A removable head plate closes the top of our robot's welded mast, and it needs something to screw into. The mast's side walls are only 3 mm steel. Design the seat that goes inside each wall; left and right should be one part.

Measure from the mast's front face and from the inner face of the side wall. Two M8 screws come down through the head, 28 and 80 mm behind the front, both 16 mm in from the wall. The seat's top must be flush with the mast's top. The front flange is 3 mm thick, a guide rail starts 112 mm back, and a cable passes 57 mm in from the wall. When the lift runs into its top buffers, the rear screw pulls up with as much as 1.6 kN. That's 500 pieces a year.

The wall is too thin to tap, so the seat is a thick lug welded to it: 87 x 32 mm, 10 mm thick, in S235 like the mast. Ten millimetres give the M8 threads 1.25 diameters.

The 32 mm width puts the screws on the lug's middle line, so the same piece fits left and right. It starts 9 mm behind the mast's front, which leaves 6 mm to the flange, and ends 16 mm before the guide rail.

The rear screw's 1.6 kN acts 16 mm from the wall, a moment of 26 N m. Along the lug's 87 mm edge that is 26,000 / 1,450 mm³ = 18 MPa. The 3 mm wall is the weak spot: even with the moment spread along the whole edge, it sees 26,000 / 130 mm³ = 200 MPa. S235 yields at 235, so the wall holds, but with little to spare; the lug mustn't be made shorter.

It is laser-cut from plate with both holes, then tapped.

The model, in FreeCAD:

```python
"""Mast lug.

The mast's front face is at x = 10, and x runs backward. y = 0 is the lug's middle line:
the wall's inner face is at y = 16 on one side of the mast, and at y = -16 on the other.
z = 0 is the mast's top.
"""

import FreeCAD as App
import Part
from FreeCAD import Vector

SIDES = (-1, 1)
MAST_X = 10
MAST_Y = 105
MAST_T = 3
LUG_T = 10
LUG_Y = 86
HEAD_SCREWS = [(x, s * LUG_Y) for x in (38, 90) for s in SIDES]


def holes(points, d):
    """A cylinder through the lug at each point."""
    return [Part.makeCylinder(d / 2, LUG_T + 2, Vector(x, y, -LUG_T - 1)) for x, y in points]


front, half = MAST_X + MAST_T + 6, MAST_Y - MAST_T - LUG_Y
lug = Part.makeBox(106 - front, 2 * half, LUG_T, Vector(front, -half, -LUG_T))
lug = lug.makeFillet(2, [e for e in lug.Edges if e.BoundBox.ZLength > LUG_T / 2])
lug = lug.cut(holes([(x, 0) for x, y in HEAD_SCREWS if y > 0], 8))

result = lug
Part.show(result)
```
